Between a crank and a welding ram, this part passes up to 6.3 kN of push while it swings about both ends, 25 a year. It links two parallel pins 150 mm apart, each carrying a sealed double-row bearing of 25 × 52 × 20.6 mm that starts 5 mm in front of the crank's or ram's face, against a pin collar of 31 mm diameter. The bearings' inner rings are clamped on the pins from the front, their outer rings must be held here, nothing may rub on the faces behind, and the bearings must be replaceable.

The bearings decide nearly everything. Each outer ring is pressed into its eye against a 3 mm lip at the back and held by a circlip in front, so it can be pressed out again. The lip's 46 mm bore clears the pin collar, and the rod's back stays 2 mm off the crank and ram. Lip, ring, groove and the land before it add up to 29 mm of thickness.

Eyes of 68 mm leave 8 mm of wall round the seats and 6.5 mm at the circlip groove. The shank is 30 mm wide and sees just 6,300 / 870 = 7 MPa. Radii of 25 mm lead it into the eyes.

C45 is milled from a block. Both seats are bored in one set-up, because an angle between them would load the bearings' edges. A forging would save metal but not its die at 25 a year.

CAD program (build123d, mm):

```python
"""Connecting rod. Each eye holds a bearing between a lip and a circlip. Its back is z = 0, 2 mm in front of the crank's and ram's faces, and z points to the front."""

import math
from build123d import *

CONROD_L = 150
ROD_BEARING = (25, 52, 20.6)  # 3205, which bears 15 kN at rest
CONROD_T = 29
CONROD_LIP = 3
CIRCLIP_D = 55
CIRCLIP_GROOVE = 2.15
LEAD_IN = 0.5
N7 = -0.02
UP = (0, 0, 1)
RIGHT = (1, 0, 0)
BACK = (0, 1, 0)
CUT = Mode.SUBTRACT


def at(point, way=UP, across=None):
    """A place whose z axis points along way."""
    return Location(Plane(origin=point, x_dir=across or (BACK if way[0] else RIGHT), z_dir=way))


def outline(*corners):
    """A sketch through corners (u, v); a third number rounds that corner, or chamfers it if negative."""
    points, cuts, edges = [Vector(*c[:2]) for c in corners], [], []
    for k, (p, corner) in enumerate(zip(points, corners)):
        size = corner[2] if len(corner) > 2 else 0
        a, b = (points[k - 1] - p).normalized(), (points[(k + 1) % len(points)] - p).normalized()
        half = math.radians(a.get_angle(b)) / 2
        back = size / math.tan(half) if size > 0 else -size
        crown = p + (a + b).normalized() * (size / math.sin(half) - size) if size > 0 else None
        cuts.append((p + a * back, crown, p + b * back))
    for (start, crown, end), following in zip(cuts, cuts[1:] + cuts[:1]):
        if (end - start).length > 1e-6:
            edges.append(Edge.make_line(start, end) if crown is None else Edge.make_three_point_arc(start, crown, end))
        if (following[0] - end).length > 1e-6:
            edges.append(Edge.make_line(end, following[0]))
    face = Face(Wire(edges))
    return face if face.normal_at().Z > 0 else -face


def holes(spots, way, *steps):
    """Holes into a face that looks along way; steps are (diameter, depth) down their wall."""
    corners = [(0, 0), *[(d / 2, -depth) for d, depth in steps], *([(0, -steps[-1][1])] if steps[-1][0] else [])]
    tool = Solid.revolve(Plane.XZ * outline(*corners), 360, Axis.Z)
    with Locations(*[at(p, way) for p in spots]):
        add(tool, mode=CUT)


seat, width = ROD_BEARING[1] + N7, ROD_BEARING[2]
groove = CONROD_T - CONROD_LIP - width
with BuildPart() as part:
    with BuildSketch():
        with Locations((0, 0), (CONROD_L, 0)):
            Circle(34)
        with Locations((CONROD_L / 2, 0)):
            Rectangle(CONROD_L, 30)
    extrude(amount=CONROD_T)
    fillet([e for e in part.edges().filter_by(Axis.Z) if abs(abs(e.center().Y) - 15) < 0.1], 25)
    holes([(0, 0, CONROD_T), (CONROD_L, 0, CONROD_T)], UP, (seat + 2 * LEAD_IN, 0), (seat, LEAD_IN), (seat, groove - CIRCLIP_GROOVE), (CIRCLIP_D, groove - CIRCLIP_GROOVE), (CIRCLIP_D, groove),
          (seat, groove), (seat, groove + width), (46, groove + width), (46, CONROD_T))

result = part.part
```
